Behind the arc chute of each breaker pole, hot gas flows to vents in the end of the case. A screen has to stand across that flow, let the gas through, and hold back flame and molten drops. It must also shield the live conductor that rises just behind it.

Datum: x from the pole's middle, y from the breaker's middle, z from the case's back.

- Compartment: floor at z 5, ceiling at z 93.5, 42.1 wide at the floor.
- Ribs at each side, from x 17.5 outward and up to z 45, leave a gap from y 86.2 to 88.0.
- Conductor: 30 wide and 4 thick. A seat fills the 5 mm between it and the floor, but ends at y 83. It passes under the screen with its top at z 14, bends up at an inside radius of 4 to a face at y 88.5, and ends at z 36.
- Arc plates end at y 82.

The screen is dropped in from the open front. It sees faults of up to 50 kA, for some milliseconds each. Six go into a transfer switch, 18,000 a year in all.

A sheet that slides down between the ribs needs no fixing: the ribs hold its foot both ways, and the lid closes 0.2 mm above it. Vulcanised fibre insulates and does not melt in the short blast. At 1.5 mm it drops easily into the 1.8 mm gap.

Above the ribs, though, 48 mm of the sheet stands free. Half a bar, far less than a 50 kA arc raises, bends such a length with 3 × 0.05 × 48² / 1.5² = 154 MPa, and the fibre bears about 100: as drawn, the screen folds back in a heavy fault and lets the flame over it. The lid has nothing yet to back the sheet, and no switch may go out until it has. Its designer is therefore asked for four ribs behind each sheet, at x ±3.25 and ±16.3, clear of the holes, from the ceiling down to z 40. They are 2 mm thick at their feet and thicken upward with the mould's draft. Their front edges stand at y 88.2 at the ceiling, and a 2 mm chamfer at their feet leads the sheet in. They must run back to the lid's end wall at y 97, clear of its vents, for hung from the ceiling alone they would break off. Below the seam at z 65 the outer two end at y 96.5, just ahead of the case's wall, which then backs them. Over the 13 mm between them even 5 bar gives only 0.75 × 0.5 × 13² / 1.5² × 6.5 / 3 = 61 MPa between the holes.

The screen is 41.6 wide and 88.3 high, so gas can't simply go round it. An arch at its foot, 31 wide and 11.5 high, straddles the conductor with 0.5 mm at each side and 0.3 mm to the bend.

Forty holes of 3.5 mm give 40 × 9.6 = 385 mm² for the gas. At a pitch of 6.5 there are 3 mm of fibre between them, twice the thickness. The outer columns end at x 14.75, clear of the ribs.

The lowest holes begin at z 39, 3 mm above the conductor's top. Below that the sheet is blind and covers the rise, but for the narrow slit over the conductor and the 5 mm that the arch leaves open under it. The conductor's seat bars the straight way there; gas gets in only past the conductor's edges, where the ribs leave 2.5 mm at each side, less than a hole's width.

Outline and holes are cut together on a steel-rule die.

The part in OpenSCAD (millimetres):

```openscad
// Flame screen, drawn flat: x from the pole's middle, y up from the compartment's floor
// (z 5 in the brief), z through the sheet from the middle of its thickness.

$fn = 96;

BREAKER_D = 97;
FLOOR = 5;
LID_WALL = 3.5;
CONDUCTOR_W = 30;
CHEEK_T = 1.5;
CHEEK_H = BREAKER_D - LID_WALL - FLOOR - 0.2;
SCREEN_W = 41.6;
SCREEN_ARCH = 11.5;
SCREEN_HOLE = 3.5;
SCREEN_PITCH = 6.5;  // leaves room for the lid's ribs to back the sheet between the columns and beside them
SCREEN_HOLES = [5, 8];
SCREEN_BLIND = 29;  // the holes are centred between this height and the top

side = SCREEN_W / 2;
arch = CONDUCTOR_W / 2 + 0.5;
eps = 0.01;

function unit(v) = v / norm(v);

// The arc of radius r that rounds corner p between its neighbours a and b.
function rounded(a, p, b, r) =
    let (
        d = unit(p - a),
        e = unit(b - p),
        turn = atan2(cross(d, e), d * e),
        inward = sign(turn) * [-d.y, d.x],
        start = p - d * r * tan(abs(turn) / 2),
        steps = ceil($fn / 4)
    )
    [for (i = [0:steps])
        let (s = abs(turn) * i / steps)
        start + r * (d * sin(s) + inward * (1 - cos(s)))];

// A polygon of [x, y, radius] corners.
module outline(points) {
    n = len(points);
    xy = [for (p = points) [p.x, p.y]];
    polygon([for (i = [0:n - 1])
        each rounded(xy[(i + n - 1) % n], xy[i], xy[(i + 1) % n], points[i][2])]);
}

// The corners of a right half, followed by their mirror images.
function both_sides(points) = concat(
    points,
    [for (i = [len(points) - 1:-1:0]) [-points[i].x, points[i].y, points[i][2]]]
);

module holes() {
    translate([0, (SCREEN_BLIND + CHEEK_H) / 2])
        for (i = [0:SCREEN_HOLES.x - 1], j = [0:SCREEN_HOLES.y - 1])
            translate(SCREEN_PITCH * [i - (SCREEN_HOLES.x - 1) / 2, j - (SCREEN_HOLES.y - 1) / 2])
                circle(d = SCREEN_HOLE);
}

module screen() {
    difference() {
        linear_extrude(CHEEK_T, center = true)
            outline(both_sides([
                [arch, SCREEN_ARCH, 1],
                [arch, 0, 1],
                [side, 0, 1],
                [side, CHEEK_H, 1.5]
            ]));
        linear_extrude(CHEEK_T + 2 * eps, center = true)
            holes();
    }
}

screen();
```
